This is the closed flank of a driverless lift truck's welded frame, and it runs on as the outer wall of one wheel leg. x counts from the truck's rear face, z from the floor.
- Outer face 530 mm from the centreline, flush with a rear shell of 15 mm plate that ends at x = 135 and spans z = 45 to 1,000.
- Front wall: its front face is at x = 1,158, up to z = 1,000. A hood sits just above that height.
- The leg's top and bottom strips lie between z = 45 and 242.
- A wheel fender of 145 mm outer radius is centred on x = 1,682, z = 130, and is welded to this part.
- The wheel there carries up to 24 kN.
- Hands touch the edges.
- 200 a year.

The flank is flat and its steel neighbours are welded to it, so one laser-cut plate does the job. S355 at 15 mm matches the rear shell, which makes the joint at x = 135 a plain butt weld with flush faces.

The leg decides the strength. From the body's front at x = 1,226 to the axle are 456 mm, so 24 kN bend it with 10.9 kN m. The leg is 197 mm high, and its section modulus is 15 × 197²/6 = 97,000 mm³. That gives 113 MPa even if this plate took the whole load alone.

The leg ends in an arc of 145 mm radius, in which the fender seats. The front edge is a curve from x = 1,226 at the leg to 1,158 at the top, where it meets the wall. The outline is broken by 0.3 mm on both faces, for hands and for paint.

The part in FreeCAD (millimetres):

```python
"""Plain side, drawn flat: x runs from the truck's rear face, y is the height above the floor, and z runs inward from the outer face."""

import FreeCAD as App
import Part
from FreeCAD import Vector

PLATE = 15
EDGE_BREAK = 0.3  # cut edges that a hand meets are ground back by this before painting
GROUND, RIM, CORNER = 45, 1000, 135
LEG_TOP = 242
BODY_FRONT = ((1226, LEG_TOP), (1208, 625), (1158, RIM))
AXLE_X = 1682
WHEEL_D = 260
AXLE_Z = WHEEL_D / 2
FENDER_R = 145


def break_edges(piece):
    """Chamfers the outline and the openings on both faces of a piece."""
    edges = [e for e in piece.Edges if abs(e.CenterOfMass.z - PLATE / 2) > PLATE / 4]
    return piece.makeChamfer(EDGE_BREAK, edges)


front = Part.Arc(*[Vector(x, y, 0) for x, y in BODY_FRONT]).toShape()
outline = Part.makePolygon([Vector(x, y, 0) for x, y in (
    BODY_FRONT[2],
    (CORNER, RIM),
    (CORNER, GROUND),
    (AXLE_X - FENDER_R + 24, GROUND),
    (AXLE_X - 60, LEG_TOP),
    BODY_FRONT[0],
)])
plate = Part.Face(Part.Wire([front] + outline.Edges)).extrude(Vector(0, 0, PLATE))
plate = plate.cut(Part.makeCylinder(FENDER_R, PLATE, Vector(AXLE_X, AXLE_Z, 0)))
plate = break_edges(plate)

result = plate
Part.show(result)
```
